- Carries two servo valves of a robot's hydraulic arm and joins them to six hoses: pressure, return, and two for each valve's actuator.
- Valve face, ISO 10372 size 01: four M4 at 23.8 x 26.2 mm, four ports on a 12.2 mm circle. Each valve stands 36 mm high.
- Hose fittings: M10 x 1, all on one face.
- Used in two places, both with four M4 threads at 74 x 44 mm about the centre. In one it stands on a plate with its hoses on top. In the other it stands on a plate with its hoses leaving downward, through a central window of 70 x 48 mm, its corners rounded to 11 mm radius to clear the threads.
- Room under a cover in the second place: 58 mm wide, 49 mm high, 160 mm long with the valves on.
- 16 MPa, relief at 18 MPa; 2 l/min a valve.
- 80 a year.

One block has to serve upright and upside down, so its four screws run right through, and either face can lie on the plate. I mill it from 6061-T6 bar to 84 x 54 x 44 mm. With a valve on each end it is 156 mm long, inside the 160.

The six ports stand in three rows 24 mm apart, with 26 mm across, and so lie within the window. Each outer row belongs to the valve beside it. A 5 mm hole drops from each port, and a slanted 3.5 mm drilling from the valve's face meets it.

The middle row is pressure and return. Each feeds a straight 3.5 mm drilling from end to end, which opens at both valves. A cross hole joins it to its port, and an M8 x 1 taper plug closes that hole. At 2 l/min the oil runs at 3.5 m/s there.

Every passage is a straight drilling, so no casting is needed.

The part in build123d (millimetres):

```python
"""Small manifold. A valve on each end, with its A and B in the row of ports beside it. Pressure (near port of the middle row) and return (far port)
run through the block to the P and the T of both."""

import math
from build123d import *

PITCH = {3: 0.5, 4: 0.7, 5: 0.8, 6: 1, 8: 1.25, 10: 1.5, 12: 1.75, 14: 1.5, 16: 1.5, 18: 1.5, 20: 1.5, 24: 1.5, 25: 1.5, 30: 1.5}  # M14 and up are ports, glands and shaft nuts, fine
PORT_PITCH = {8: 1, 10: 1, 14: 1.5, 16: 1.5}  # ISO 9974 and DIN 906
CLEAR = {3: 3.4, 4: 4.5, 5: 5.5, 6: 6.6, 8: 9, 10: 11}
SIDES = (-1, 1)  # near, far
REARWARD = (1, 0, 0)
SERVO_PORT_CIRCLE, SERVO_PORT, SERVO_BOLTS = 12.2, 3.5, (23.8, 26.2)  # valve face ISO 10372-01-01-0-92
SMALL_BLOCK, SMALL_VALVE_Z, SMALL_PORT_PITCH, SMALL_BLOCK_BOLTS = (84, 54, 44), 18, (24, 26), (74, 44)


def grid(x, y, about=(0, 0)):
    return [(about[0] + i * x / 2, about[1] + j * y / 2) for i in SIDES for j in SIDES]


def outline(*corners, bevel=False):
    """A face from its corners; a third number rounds the corner, or bevels it."""
    runs = []
    for before, corner, after in zip(corners[-1:] + corners[:-1], corners, corners[1:] + corners[:1]):
        at = Vector(*corner[:2])
        if len(corner) < 3 or not corner[2]:
            runs.append([at])
            continue
        back, on = (Vector(*before[:2]) - at).normalized(), (Vector(*after[:2]) - at).normalized()
        half, r = math.radians(back.get_angle(on)) / 2, corner[2]
        leg = r if bevel else r / math.tan(half)
        crown = [] if bevel else [at + (back + on).normalized() * (r / math.sin(half) - r)]
        runs.append([at + back * leg, *crown, at + on * leg])
    return joined(runs)


def joined(runs):
    """A face from arcs (three points), bevels (two) and corners (one), with straight lines between them."""
    edges = []
    for run, following in zip(runs, runs[1:] + runs[:1]):
        if len(run) > 1:
            edges.append(Edge.make_three_point_arc(*run) if len(run) == 3 else Edge.make_line(*run))
        if (following[0] - run[-1]).length > 1e-6:
            edges.append(Edge.make_line(run[-1], following[0]))
    face = Face(Wire(edges))
    return face if face.normal_at().Z > 0 else -face


def oblong(x0, x1, y0, y1, r=0):
    return outline((x0, y0, r), (x1, y0, r), (x1, y1, r), (x0, y1, r))


def centred(length, width, r=0, at=(0, 0)):
    return oblong(at[0] - length / 2, at[0] + length / 2, at[1] - width / 2, at[1] + width / 2, r)


CUT = Mode.SUBTRACT
ORIGIN = [(0, 0)]


def pad(faces, z0, z1, plane=Plane.XY, mode=Mode.ADD):
    """Extrudes one face or several between two heights over a plane."""
    faces = faces if isinstance(faces, list) else [faces]
    extrude([plane.offset(min(z0, z1)) * face for face in faces], abs(z1 - z0), dir=plane.z_dir, mode=mode)


def boss(d, z0, z1, at=ORIGIN, plane=Plane.XY, mode=Mode.ADD):
    pad([Face(Wire.make_circle(d / 2, Plane(origin=point))) for point in at], z0, z1, plane, mode)


def bore(d, z0, z1, at=ORIGIN, plane=Plane.XY):
    boss(d, z0, z1, at, plane, CUT)


def spin(*profile, at=ORIGIN, plane=Plane.XY, mode=Mode.ADD):
    """Revolves a profile of (radius, height, chamfer) about the plane's normal."""
    body = Solid.revolve(Plane.XZ * outline(*profile, bevel=True), 360, Axis.Z)
    add([plane * Pos(*point) * body for point in at], mode=mode)


def tapped(m, face, depth, at=ORIGIN, plane=Plane.XY, pitch=None):
    """Blind threads from a face (depth < 0 runs against the normal), with the tap drill's run-out and point."""
    pitch, way = pitch or PITCH[m], math.copysign(1, depth)
    core, floor = round(m - pitch + 1e-6, 1) / 2, face + depth + way * 2 * pitch
    spin((0, face), (m / 2, face), (m / 2, face + depth), (core, face + depth), (core, floor), (0, floor + way * 0.6 * core), at=at, plane=plane, mode=CUT)


def drilled(d, face, floor, at=ORIGIN, plane=Plane.XY):
    """Blind holes with the drill's point."""
    spin((0, face), (d / 2, face), (d / 2, floor), (0, floor + math.copysign(0.3 * d, floor - face)), at=at, plane=plane, mode=CUT)


SMALL_BLOCK_SCREWS = grid(*SMALL_BLOCK_BOLTS)
SERVO_SCREWS = grid(*SERVO_BOLTS)
SMALL_VALVE_FACES = [Plane((s * SMALL_BLOCK[0] / 2, 0, SMALL_VALVE_Z), (0, s, 0), (s, 0, 0)) for s in SIDES]
SMALL_PORTS = {(row, s): (row * SMALL_PORT_PITCH[0], s * SMALL_PORT_PITCH[1] / 2) for row in (-1, 0, 1) for s in SIDES}
SMALL_PLUGS = [Plane((0, s * SMALL_BLOCK[1] / 2, SMALL_VALVE_Z - s * SERVO_PORT_CIRCLE / 2), REARWARD, (0, s, 0)) for s in SIDES]


def slanted(d, mouth, end):
    """A drilling from a face to a point inside."""
    way = Vector(end) - Vector(mouth)
    drilled(d, -d, way.length, plane=Plane(mouth, z_dir=way))


(length, width, height), r = SMALL_BLOCK, SERVO_PORT_CIRCLE / 2
with BuildPart() as part:
    pad(centred(length, width), 0, height)
    tapped(10, height, -10, SMALL_PORTS.values(), pitch=PORT_PITCH[10])
    for s, face, plug in zip(SIDES, SMALL_VALVE_FACES, SMALL_PLUGS):
        tapped(4, 0, -9.5, SERVO_SCREWS, face)
        for lane in SIDES:
            drilled(5, height, SMALL_VALVE_Z - 3, [SMALL_PORTS[s, lane]])
            slanted(SERVO_PORT, (s * length / 2, lane * r, SMALL_VALVE_Z), (*SMALL_PORTS[s, lane], SMALL_VALVE_Z))
        bore(SERVO_PORT, -length / 2, length / 2, [(0, plug.origin.Z)], Plane.YZ)
        drilled(5, height, plug.origin.Z - 3, [SMALL_PORTS[0, s]])
        drilled(4.5, 0, -width / 2 - 2, plane=plug)
        tapped(8, 0, -9.5, plane=plug, pitch=PORT_PITCH[8])
    bore(CLEAR[4], 0, height, SMALL_BLOCK_SCREWS)

result = part.part
```
